Inside a robot's wrist, a belt pulley at one end of this part drives a mitre gear at the other. Distances run from the gear's apex, in mm.

- Gear: bore 6, from 7.6 to 20, with a 2 mm key; behind it a shim of 0.1 to 0.5 sets the mesh.
- Lip seal for 12 mm, lip at 25; it keeps the gear's grease in.
- Two ball bearings, 8 × 19 × 6, at 30 to 36 and 50 to 56; inner ring 11.5 across its shoulder.
- Pulley: bore 8, from 59.7 to 75, with a 3 mm key; a loose spacer fills the gap from 56 to 59.7.
- Two M3 set screws in each hub hold the gear and the pulley along the shaft.
- Both bearings, the spacer and the pulley are fitted from the pulley's end, the seal and gear from the other.

Torque peaks at 0.96 N m; speed reaches 4,650 rpm. One goes in each robot, 300 robots a year.

The order of fitting gives the shape: one collar in the middle, with everything slid on from its own end. The shaft is turned from C45, which can be hardened where the seal rubs.

The collar is 12 mm across and runs from 20.3 to 30. It is the seal's track, hardened and ground, and a shoulder on both sides. Its ends taper to 10.6 mm. One taper leads the seal's lip on; the other lets the collar press on the bearing's inner ring alone.

The gear's stub is 5.99 mm and starts at 8, just inside the gear. Its key seat is 1.2 mm deep, which leaves a 4.8 mm core: 0.96 N m twists that to 44 MPa. The other end is a plain 8 mm journal to 75, flush with the pulley, with a key seat 10 mm long and 1.8 mm deep.

The part in CadQuery (millimetres):

```python
"""Cross shaft."""

import cadquery as cq

SNUG = 0.01
KEYS = {2: (1.2, 1), 3: (1.8, 1.4), 5: (3, 2.3), 6: (3.5, 2.8)}
WRIST_KEY, MITRE_KEY = 3, 2
MITRE_BACK = 20
MITRE_BORE = 6
SHIM_T = 0.3
BEARINGS = {"698": (8, 19, 6, 11.5), "608": (8, 22, 7, 12.5), "6806": (30, 42, 7, 34), "6812": (60, 78, 10, 66)}  # bore, outside, width, inner ring
SEALS = {"J1": (58, 72, 8), "J2": (135, 160, 12), "J3": (105, 125, 12), "J6": (55, 68, 8), "Cross": (12, 22, 7)}
TRUNNION_Y = -36
TRUNNION_IN = 6
SHAFT_FROM = 8
CROSS_END = 75
GEAR_STOP = MITRE_BACK + SHIM_T

SMALL_BORE = BEARINGS["698"][0]
TRACK_R = SEALS["Cross"][0] / 2
STUB_R = (MITRE_BORE - SNUG) / 2
CROSS_SHOULDER = -TRUNNION_Y - TRUNNION_IN
TRACK_END_R, TRACK_TAPER = TRACK_R - 0.7, 1.5  # the track tapers at both ends: to lead the seal on, and to bear on the inner ring alone
CROSS_PROFILE = [(0, SHAFT_FROM), (STUB_R, SHAFT_FROM), (STUB_R, GEAR_STOP), (TRACK_END_R, GEAR_STOP), (TRACK_R, GEAR_STOP + TRACK_TAPER),
                 (TRACK_R, CROSS_SHOULDER - TRACK_TAPER), (TRACK_END_R, CROSS_SHOULDER), (SMALL_BORE / 2, CROSS_SHOULDER), (SMALL_BORE / 2, CROSS_END), (0, CROSS_END)]
# wide, long, z, floor, crown; floor and crown are radii
GEAR_KEY = (MITRE_KEY, 8, 14.5, STUB_R - KEYS[MITRE_KEY][0], STUB_R)
PULLEY_KEY = (WRIST_KEY, 10, 65.5, SMALL_BORE / 2 - KEYS[WRIST_KEY][0], SMALL_BORE / 2)

part = (
    cq.Workplane("XZ")
    .polyline(CROSS_PROFILE)
    .close()
    .revolve(360, (0, 0, 0), (0, 1, 0))
)
part = part.faces("<Z").edges().chamfer(0.4)
part = part.faces(">Z").edges().chamfer(0.5)

for wide, long, z, floor, crown in (GEAR_KEY, PULLEY_KEY):
    key_seat = cq.Workplane("YZ", origin=(floor, 0, z)).slot2D(long, wide, 90).extrude(crown - floor)
    part = part.cut(key_seat)

result = part
```
